4,000 a year of a small cross pin for a drone's arm latch. It joins a pull hook to a hand lever and has to turn freely as the lever closes.

The lever's two flanges have reamed 12 mm holes and stand from 12.1 to 18.2 mm either side of the middle. The hook is a 6 mm rod threaded M6. It crosses the pin in the middle, at right angles, and is set by a nut on each side, 10 mm across flats. A spring with a 13.5 mm bore sits round the pin, 6 to 10 mm from the middle. The pin must not drift sideways, and standard E-clips for a 9 mm groove are in stock.

The pull is 1,000 N, rising to about 1,500 N for a moment as the lever passes dead centre. It's out in spray and gets hosed, with no greasing.

It is a round pin with a hole through it, so it's turned from bar, then milled and cross-drilled. Stainless 303 cuts freely and needs no coating that would wear off in the holes.

The diameter is 11.95 mm, which turns in a 12 mm hole, and the length of 36 ends just inside the lever's outer faces.

The nuts need flat seats. Two flats, 10 mm apart and 12 long, give them that and end in 3 mm radii rather than sharp corners. The cross hole is 6.2 mm.

That hole makes the middle the weak place. At 1,500 N it bears about 210 MPa in bending, against roughly 240 for annealed 303. It holds, with little to spare, so the flats go no deeper.

The clip grooves start 10.6 mm from the middle. The clips then sit just inside the flanges and keep the pin centred, clear of the spring.

CAD program (OpenSCAD, mm):

```openscad
// Latch barrel.

$fn = 96;

BARREL_D = 12;
HOOK_D = 6;
// a nut on each flat sets the hook's pull to 1,000 N
BARREL_FLAT = 5;
FLAT_HALF = 9;
FLAT_R = 3;
CLIP_GROOVE = 9;
CLIP_T = 1.1;
CLIP_AT = 10.6;

BARREL_R = BARREL_D / 2 - 0.025;
BARREL_HALF = 18;
BARREL_CHAMFER = 0.5;

module ring(outside, bore, z0, z1) {
    rotate_extrude()
        translate([bore / 2, z0])
            square([(outside - bore) / 2, z1 - z0]);
}

module chamfered_cylinder(r, half, c) {
    rotate_extrude()
        polygon([
            [0, -half], [r - c, -half], [r, -half + c],
            [r, half - c], [r - c, half], [0, half]
        ]);
}

// Clears the space outside a flat, with rounded ends
module flat_cutter() {
    rotate([90, 0, 0])
        linear_extrude(2 * BARREL_D, center = true)
            offset(r = FLAT_R) offset(delta = -FLAT_R)
                translate([BARREL_FLAT, -FLAT_HALF])
                    square([10, 2 * FLAT_HALF]);
}

module barrel() {
    difference() {
        chamfered_cylinder(BARREL_R, BARREL_HALF, BARREL_CHAMFER);

        // clip grooves
        for (s = [0, 1])
            mirror([0, 0, s])
                ring(20, CLIP_GROOVE, CLIP_AT, CLIP_AT + CLIP_T + 0.05);

        // flats
        for (a = [0, 180])
            rotate([0, 0, a])
                flat_cutter();

        // hook bore
        rotate([0, 90, 0])
            cylinder(d = HOOK_D + 0.2, h = 2 * BARREL_D, center = true);
    }
}

barrel();
```
